We need 40 a year of the outer bar in a finger linkage that measures hand pose. It joins an elbow to a cuff on the finger.

1. Datum: the elbow axis. The cuff axis is parallel to it, 46 mm away.
2. The elbow's and the cuff's bosses, each 6.6 mm across, lie on the same side of this bar and turn against it with 0.2 mm play.
3. At both axes this bar holds a steel pin fast. The pin's tip is 2.52 mm across and 4.2 mm long, with knurl crests 0.1 mm proud and a 0.3 mm chamfer at its end. Its shoulder stops on the bar's face.
4. The other side faces the neighbouring finger and must not scratch it.
5. A finger may push the cuff sideways with 5 N. The finger's middle lies 23.6 mm from the cuff axis, at the farthest in line with this bar.
6. Used indoors, next to skin.

Both neighbours lie on one side, so both bosses share one flat face and the bar prints flat on it, in PLA. The length then runs along the layers.

The pins enter from the flat face into blind 2.5 mm holes, 4.4 mm deep, so the shoulder stops before the tip touches bottom. Each boss is 5.8 mm long and closes over the hole in a dome with a 2 mm radius. The next finger meets smooth plastic and no pin end.

A 5 N side push from the finger is at most 5 × (46 + 23.6) = 348 N·mm at the elbow. Over the 3.9 mm of full-diameter tip that is 6 × 348/(2.5 × 3.9²) = 55 MPa in bearing; PLA takes about 60, so little is left over. The 6.6 mm boss leaves 2 mm round the pin for the press.

The beam is 4.2 mm square with well-rounded corners, and sees at most 348/10.0 = 35 MPa in bending; along its layers PLA bears about 45.

The model, in CadQuery:

```python
"""Second bar."""

import cadquery as cq

BAR = 4.2
BAR_R = 1.3
BOSS_D = 6.6
DOME_BOSS = 5.8
FREE_BOSS = 4.4
DOME_R = 2.0
SINK_RIM_R = 0.7
SECOND_L = 46.0
PIVOT_HOLE, PIN_HOLE, PIN_HOLE_DEPTH, SINK_D, SINK_DEPTH = 3.2, 2.5, 4.4, 4.5, 0.9
DRILL_POINT = 0.3 * PIN_HOLE
PIN_LEAD = 0.1
PIVOT_LEAD = 0.2


def boss_outline(flat, y, side, holds_pin):
    """Half section of a pivot boss at y, which runs from its flat face toward side."""
    length = DOME_BOSS if holds_pin else FREE_BOSS
    r = DOME_R if holds_pin else SINK_RIM_R
    end, top = flat + side * length, y + BOSS_D / 2
    return (
        cq.Workplane("XY")
        .moveTo(flat, y)
        .lineTo(flat, top)
        .lineTo(end - side * r, top)
        .tangentArcPoint((end, top - r), relative=False)
        .lineTo(end, y)
        .close()
    )


def hole_outline(flat, y, side, holds_pin):
    """Half section of that boss's hole: blind for the pin's tip, or the running hole with a sink for the pin's head."""
    if holds_pin:
        r = PIN_HOLE / 2
        corners = [(0, r + PIN_LEAD), (PIN_LEAD, r), (PIN_HOLE_DEPTH, r), (PIN_HOLE_DEPTH + DRILL_POINT, 0)]
    else:
        r, floor = PIVOT_HOLE / 2, FREE_BOSS - SINK_DEPTH
        corners = [(0, r), (floor - PIVOT_LEAD, r), (floor, r + PIVOT_LEAD), (floor, SINK_D / 2), (FREE_BOSS, SINK_D / 2), (FREE_BOSS, 0)]
    points = [(flat + side * depth, y + radius) for depth, radius in [(0, 0), *corners]]
    return cq.Workplane("XY").polyline(points).close()


SECOND_BOSSES = {"finger": [(BAR / 2, -1, True)] * 2, "thumb": [(FREE_BOSS - BAR / 2, -1, False), (-BAR / 2, 1, True)]}
length = SECOND_L
kind = "finger"

bar = cq.Workplane("XZ").rect(BAR, BAR).extrude(-length).edges("|Y").fillet(BAR_R)
for y, (flat, side, holds_pin) in zip((0, length), SECOND_BOSSES[kind]):
    pivot = (0, y, 0), (1, y, 0)
    bar = bar.union(boss_outline(flat, y, side, holds_pin).revolve(360, *pivot))
    bar = bar.cut(hole_outline(flat, y, side, holds_pin).revolve(360, *pivot))

result = bar
```
